Beside a mower's fan belt a gap is left between three covers, and this part, one on each side of the machine and 240 a year, must close it against hands and branches. It is fixed to the outer face of a vented 2 mm fan guard, which offers 6.6 mm holes at (0, 0) and (0, 336) and an 8 mm vent at (60, 56), in mm forward and up; that guard ends 86 mm forward and 22 mm down. The chassis side's top edge is 107 mm down and 31 mm further outboard, and the engine's side guard, 39 mm further outboard, has a rear edge that slopes from (198, 49) to (90, -141).

The gap lies below and ahead of the fan guard, so the screen is an L: a broad panel over the gap, and a narrow strip up the guard to reach the upper hole. It is 2 mm DC01, laser cut, with lips folded outward on three of its edges.

The panel reaches 122 mm down, which is 15 mm behind the chassis side's edge, and 190 mm forward. There it passes behind the side guard's sloping edge, except near the top, where up to 8 mm stays open as seen from the side.

A flat sheet wouldn't keep hands out. Its outer face lies 31 - 2 = 29 mm inboard of the chassis side and 39 - 2 = 37 mm inboard of the side guard, and a hand can slip through these slots and round the panel's edges. So a lip stands 24 mm outward along the lower and front edges and up the rear edge as far as the fan guard. That leaves 29 - 24 = 5 mm at the chassis side and 13 to 15 mm at the side guard. The front lip ends 9 mm below the panel's top edge, to stay clear of the silencer's guard on the right side. Chaff can lie on the lower lip, and has to be blown out when the machine is cleaned.

The lips make the screen handed. Both sides take the same blank, folded opposite ways, 120 of each a year; the program draws the right one.

The strip is only 24 mm wide, so four of the guard's five columns of vents stay open beside it. Two bolts on one line would let the panel's free end flap. The third goes through an existing vent 60 mm further forward, so the guard needs no extra hole. All three holes are 6.6 mm, for M6.

The model, in CadQuery:

```python
"""Belt screen. Closes the side of the engine bay between the fan guard, the chassis and the side guard.
Drawn with x forward and y up; the lower rear hole, the brief's (0, 0), is at (-750, 507).
This is the right one, with z outward. The left one is the same blank, its lips folded the other way."""

import cadquery as cq

CLEAR = {3: 3.4, 4: 4.5, 5: 5.5, 6: 6.6, 8: 9, 10: 11, 12: 13.5, 14: 15.5, 16: 17.5, 20: 21}  # ISO 273
FAN_GUARD_T = 2
BELT_SCREEN = [(-756, 391), (-566, 391), (-566, 580), (-738, 580), (-738, 855), (-762, 855), (-762, 485), (-756, 485)]  # the flat, which stops 6 short of each folded edge and so relieves the corners
BELT_SCREEN_R = 6  # the corners above the lips
BELT_SCREEN_BOLTS = [(-750, 507), (-750, 843), (-690, 563)]
LIP_H, LIP_R = 24, 3  # height above the outer face, inside radius
LIPS = [((-762, 437), (1, 0), 92), ((-661, 385), (0, 1), 190), ((-560, 481), (-1, 0), 180)]  # rear, lower and front: middle, the way inward, length

screen = (
    cq.Workplane("XY")
    .polyline(BELT_SCREEN)
    .close()
    .extrude(FAN_GUARD_T)
    .edges("|Z")
    .filter(lambda e: e.Center().y > 500)
    .fillet(BELT_SCREEN_R)
    .faces(">Z")
    .workplane(origin=(0, 0, 0))
    .pushPoints(BELT_SCREEN_BOLTS)
    .hole(CLEAR[6])
)

top, bend = FAN_GUARD_T + LIP_H, LIP_R + FAN_GUARD_T
for (x, y), (dx, dy), length in LIPS:
    lip = (
        cq.Workplane(cq.Plane(origin=(x, y, 0), xDir=(dx, dy, 0), normal=(dy, -dx, 0)))
        .moveTo(bend, 0)
        .lineTo(10, 0)
        .lineTo(10, FAN_GUARD_T)
        .lineTo(bend, FAN_GUARD_T)
        .tangentArcPoint((FAN_GUARD_T, bend), relative=False)
        .lineTo(FAN_GUARD_T, top)
        .lineTo(0, top)
        .lineTo(0, bend)
        .tangentArcPoint((bend, 0), relative=False)
        .close()
        .extrude(length / 2, both=True)
    )
    screen = screen.union(lip)

result = screen
```
